This part closes the rear of a robot's top frame, under an air tank, and holds three switches: a stop button with a 40 mm head, a start button and a key switch with 29 mm heads. All have M22 threads and 28 mm hexagon nuts behind. From the frame's rear edge and centreline, it rests on 25 mm tubes that end at x 0 and 178 mm and at y ±265. The tank's M6 bolts pass through at x 12.5 and 165.5, y ±145, into those tubes; 4.2 mm screws go in at the same x, y ±225. The tank's feet end at y 158, and its 22 mm drain boss comes through at x 89, y 100. The frame may stray by half a millimetre. One a year, used dry.

The tubes carry the tank, so the sheet only has to close the frame and stand a slap on the stop button. A flat 2 mm plate of 5052-H32, 178 × 530 mm, laser-cut with no bends, does that.

The switches go left of the tank, at y 222 and x 48, 92 and 132. There the nuts, 32 mm over their corners, clear the side tube by about 2 mm and the front tube by 5 mm. The stop button's large head still has 9.5 mm to the start button, so a hurried hand finds the right one. The holes are 22.3 mm, the usual size for M22 switches.

The drain hole is 28 mm, 3 mm clear all round the boss. The screw holes are 5.5 mm for 4.2 mm screws, which takes up the frame's half millimetre; the bolt holes are 6.6 mm.

The part in build123d (millimetres):

```python
"""Deck."""

from build123d import *

TUBE = 25
RIM_Y = 265
DECK_LENGTH, DECK_T = 178, 2
REAR_TUBE_X = TUBE / 2
DECK_TUBE_X = DECK_LENGTH - TUBE / 2
DECK_SCREW_Y = (-225, 225)
PANEL_HOLE = 5.5
CLEAR = {3: 3.4, 4: 4.5, 5: 5.5, 6: 6.6}
TANK_FOOT_Y = 145
TANK_BOLT_Y = (-TANK_FOOT_Y, TANK_FOOT_Y)
DRAIN_Y, DRAIN_HOLE = 100, 28  # at the lowest point, through the deck
SWITCH_X, SWITCH_Y, SWITCH_HOLE = dict(stop=48, start=92, key=132), 222, 22.3  # on the deck, left of the tank
TANK_BOLTS = [(x, y) for x in (REAR_TUBE_X, DECK_TUBE_X) for y in TANK_BOLT_Y]
DECK_SCREWS = [(x, y) for x in (REAR_TUBE_X, DECK_TUBE_X) for y in DECK_SCREW_Y]

with BuildPart() as deck:
    with BuildSketch():
        RectangleRounded(DECK_LENGTH, 2 * RIM_Y, 2, align=(Align.MIN, Align.CENTER))
        with Locations(*TANK_BOLTS):
            Circle(CLEAR[6] / 2, mode=Mode.SUBTRACT)
        with Locations((DECK_LENGTH / 2, DRAIN_Y)):
            Circle(DRAIN_HOLE / 2, mode=Mode.SUBTRACT)
        with Locations(*DECK_SCREWS):
            Circle(PANEL_HOLE / 2, mode=Mode.SUBTRACT)
        with Locations(*((x, SWITCH_Y) for x in SWITCH_X.values())):
            Circle(SWITCH_HOLE / 2, mode=Mode.SUBTRACT)  # IEC 60947-5-1 mounting hole
    extrude(amount=DECK_T)

result = deck.part
```
